This panel is one long side of an indoor tabletop foosball game; 100,000 are needed a year. Measured from the middle of its lower edge, six rods cross it 73 mm up, at 33.5, 100.5 and 167.5 mm to each side. Each runs in a press-in bush, 9.1 mm across with 9.5 mm retaining rings, 9 mm long under a 16 mm flange on the inner face.

The 3 mm playfield, 425.2 mm long, has its underside 36 mm up and reaches 4.1 mm past the inner face. End blocks centred 225.25 mm to each side are 24.5 mm deep, lean in by 20 degrees outside above 58.3 mm, end 78.5 mm up in corners of 5 mm radius and stand 3 mm past that face; they have 2.5 mm pilots 22 and 56 mm up, for 3.5 x 25 mm wood screws with 7 mm countersunk heads. The end boxes stop 241.5 mm from the middle and 82.5 mm up. A 1 mm PVC edge band, glued round the panel's ends and top, brings the side to 485 x 84 mm. A rod can push outwards with 90 N.

The panel locates everything else, so all its seats are cut in one routing set-up from the inner face. I use 9 mm foil-faced MDF, which matches the bush's length. The outline is 483 x 83 mm, just above the end boxes, with top corners of 10 mm radius.

Held only at the end blocks, the panel would bow about 14 mm under 90 N. So the field is glued into a groove, 3.2 mm high and 4.5 mm deep, which leaves half the thickness. A 1 mm chamfer on its lower edge leads the field in.

Housings 3 mm deep, with 0.1 mm of play all round, locate the end blocks. The bush holes are a plain 9 mm, so sleeve and rings bite. Four 3.8 mm screw holes are countersunk from outside in a drill jig, in line with the blocks' pilots.

The part in FreeCAD (millimetres):

```python
"""Side panel. Lies flat, inner face up at z = 0."""

import FreeCAD as App
import Part
from FreeCAD import Vector
from math import radians, tan

LENGTH = 485
HEIGHT = 84
SIDE, BAND, CORNER = 9, 1, 10
SIDE_H = HEIGHT - BAND
FIELD_Z, FIELD_T = 39, 3
GROOVE_W, GROOVE_DEPTH, GROOVE_LEAD = 3.2, 4.5, 1  # the field is glued in and ties the sides together
BOARD, TOP = 4, 82.5  # board thickness; height of the cover
END_Y, GOAL_Y = LENGTH / 2 - BAND, 209
CREASE_Z, SLOPE = 59, 20
COVER_Y = END_Y - (TOP - CREASE_Z) * tan(radians(SLOPE))
CREASE_MITRE = SLOPE / 2
COVER_MITRE = (90 - SLOPE) / 2
CHAMBER = END_Y - GOAL_Y - 2 * BOARD
FIELD_END = GOAL_Y + BOARD
BLOCK_R = 5
HOUSING, HOUSING_PLAY = 3, 0.1  # the blocks stand out of the end box into housings in the sides
BLOCK_SCREWS = (22, 56)
BLOCK_Y = FIELD_END + CHAMBER / 2
WOOD_HEAD = 7
WOOD_CLEAR = 3.8
ROD_Z = 73
ROD_PITCH = 67
ROD_YS = [(i - 2.5) * ROD_PITCH for i in range(6)]
BUSH_D = 9


def slant(length, angle):
    return length * tan(radians(angle))


def round_top(solid, radius):
    """Round the upright edges at the greatest y."""
    top = solid.BoundBox.YMax
    edges = [
        e for e in solid.Edges
        if e.BoundBox.ZLength > 1 and e.BoundBox.YMin > top - 0.01
    ]
    return solid.makeFillet(radius, edges)


def end_housing():
    """The seat of an end block, drawn on past the lower edge."""
    half = CHAMBER / 2
    points = [
        Vector(-BLOCK_Y - half, -BLOCK_R, 0),
        Vector(-BLOCK_Y + half, -BLOCK_R, 0),
        Vector(-BLOCK_Y + half, TOP - BOARD, 0),
        Vector(-COVER_Y + slant(BOARD, COVER_MITRE), TOP - BOARD, 0),
        Vector(-BLOCK_Y - half, CREASE_Z - slant(BOARD, CREASE_MITRE), 0),
    ]
    face = Part.Face(Part.makePolygon(points + points[:1]))
    face = face.makeOffset2D(HOUSING_PLAY, join=2)  # sharp corners
    return round_top(face.extrude(Vector(0, 0, -HOUSING)), BLOCK_R + HOUSING_PLAY)


side = Part.makeBox(2 * END_Y, SIDE_H, SIDE, Vector(-END_Y, 0, -SIDE))
side = round_top(side, CORNER)

low = FIELD_Z - FIELD_T
mid = low + GROOVE_W / 2
high = low + GROOVE_W
tip = FIELD_END + GROOVE_W / 2
groove = Part.Face(Part.Wire([
    Part.LineSegment(Vector(-FIELD_END, low, 0), Vector(FIELD_END, low, 0)).toShape(),
    Part.Arc(Vector(FIELD_END, low, 0), Vector(tip, mid, 0), Vector(FIELD_END, high, 0)).toShape(),
    Part.LineSegment(Vector(FIELD_END, high, 0), Vector(-FIELD_END, high, 0)).toShape(),
    Part.Arc(Vector(-FIELD_END, high, 0), Vector(-tip, mid, 0), Vector(-FIELD_END, low, 0)).toShape(),
])).extrude(Vector(0, 0, -GROOVE_DEPTH))
# lead-in under the field
lead = Part.Face(Part.makePolygon([
    Vector(-FIELD_END, low - GROOVE_LEAD, 0),
    Vector(-FIELD_END, low, -GROOVE_LEAD),
    Vector(-FIELD_END, low + GROOVE_LEAD, 0),
    Vector(-FIELD_END, low, GROOVE_LEAD),
    Vector(-FIELD_END, low - GROOVE_LEAD, 0),
])).extrude(Vector(2 * FIELD_END, 0, 0))
housing = end_housing()
side = side.cut(groove).cut(lead).cut(housing)
side = side.cut(housing.mirror(Vector(0, 0, 0), Vector(1, 0, 0)))

for y in ROD_YS:
    side = side.cut(Part.makeCylinder(BUSH_D / 2, SIDE, Vector(y, ROD_Z, -SIDE)))

# the screws enter from the outer face
for s in (-1, 1):
    for z in BLOCK_SCREWS:
        pos = Vector(s * BLOCK_Y, z, -SIDE)
        side = side.cut(Part.makeCylinder(WOOD_CLEAR / 2, SIDE, pos))
        side = side.cut(Part.makeCone(WOOD_HEAD / 2, 0, WOOD_HEAD / 2, pos))

result = side.removeSplitter()
Part.show(result)
```
